- Job: turn an AT3 toothed belt, 8 mm wide, round the far end of a small linear axis.
- The drive pulley at the other end has 20 teeth; both belt runs must stay parallel.
- It turns on two ball bearings, 4 x 13 x 5 mm with C3 play, set face to face about the belt's centre plane on a fixed pin.
- A 0.8 mm washer, 9 mm across, lies outside each bearing; the pocket's walls are 11.8 mm apart and 26 mm high.
- The belt must not wander off sideways.
- Radial load up to 480 N: two runs, each with 145 N pretension plus 95 N thrust. Speed to 2000 rpm, both ways.
- 600 a year.

Parallel runs need the same pitch circle as the driver, so this has 20 teeth too. There is no torque to pass on, only a rolling load, and 6061 carries that at low inertia. I turn the blank and bore it under size, hob it, press the flanges on, and only then finish the bore. Their press of 0.05 mm on a thin wall would otherwise close it by up to 0.03 mm at the ends, which is more than the bearings' own press.

The outer rings turn with the pulley under a load of fixed direction, so they would creep in a loose seat. The bore is therefore 12.982 mm, a press fit of 0.018 mm, and the bearings need enough internal play to bear it. It runs straight through, so both seats are cut in one pass.

The body is 10.5 mm wide over two 5 mm bearings, and clears the pocket by 0.65 mm a side. Its ends are 15.5 mm seats for pressed-on flanges, with a wall of 1.26 mm over the bearings. Between them 8.5 mm of teeth guide the 8 mm belt.

The model, in CadQuery:

```python
"""Slim idler pulley."""

import math
import cadquery as cq

LEAD_IN = 0.5  # chamfer of seats and spigots

# AT3 belt and the pulley's teeth
BELT_PITCH, TEETH = 3, 20
BELT_LINE, BELT_HIGH = 0.2, 1.1
GAP_ROOT, HOB, ANGLE = 2.4, 0.9, 20
TOOTH_PLAY = 0.06

SLIM_PULLEY_W = 10.5
SLIM_FLANGE_T = 1
SLIM_FLANGE_SEAT_D = 15.5
SLIM_FLANGE_LEAD_IN = 0.2
SLIM_TEETH_W = SLIM_PULLEY_W - 2 * SLIM_FLANGE_T
IDLER_BEARING = (4, 13, 5)
IDLER_PRESS = 0.018


def radii():
    """Pitch circle, tips and roots of the pulley; an AT belt's teeth bear on the roots."""
    pitch = BELT_PITCH * TEETH / (2 * math.pi)
    return pitch, pitch - BELT_LINE, pitch - BELT_LINE - BELT_HIGH


def polar(r, a):
    return r * math.cos(a), r * math.sin(a)


def involute(base, r):
    return math.tan(a := math.acos(min(base / r, 1))) - a


def pulley_gap():
    """The base circle of a pulley's flanks, and half a gap's angle there."""
    tips, base = radii()[1], HOB * TEETH / 2 * math.cos(math.radians(ANGLE))
    return base, (GAP_ROOT + TOOTH_PLAY * BELT_PITCH) / 2 / tips - involute(base, tips)


def pulley_teeth():
    """A toothed outline with a gap on +x. Its flanks are involutes, and radial inside the base circle."""
    _, tips, roots = radii()
    base, half = pulley_gap()
    step = 2 * math.pi / TEETH
    flank = [(r, half + involute(base, r)) for r in (tips, (tips + 2 * base) / 3, base)]
    outline = cq.Workplane("XY", origin=(0, 0, -SLIM_TEETH_W / 2)).moveTo(*polar(tips, -flank[0][1]))
    for a in (k * step for k in range(TEETH)):
        down = [polar(r, a - h) for r, h in flank]
        up = [polar(r, a + h) for r, h in reversed(flank)]
        floor = [polar(roots, a + s * half) for s in (-1, 0, 1)]
        outline = (
            outline.threePointArc(*down[1:])
            .lineTo(*floor[0])
            .threePointArc(*floor[1:])
            .lineTo(*up[0])
            .threePointArc(*up[1:])
            .threePointArc(polar(tips, a + step / 2), polar(tips, a + step - flank[0][1]))
        )
    return outline.close()


def slim_pulley_blank():
    seats = (
        cq.Workplane("XY")
        .cylinder(SLIM_PULLEY_W, SLIM_FLANGE_SEAT_D / 2)
        .edges("%CIRCLE")
        .chamfer(SLIM_FLANGE_LEAD_IN)
    )
    return pulley_teeth().extrude(SLIM_TEETH_W).union(seats)


result = (
    slim_pulley_blank()
    .faces(">Z")
    .workplane(origin=(0, 0, 0))
    .hole(IDLER_BEARING[1] - IDLER_PRESS)
    .faces(">Z")
    .edges(cq.selectors.RadiusNthSelector(0))
    .chamfer(LEAD_IN)
)
```
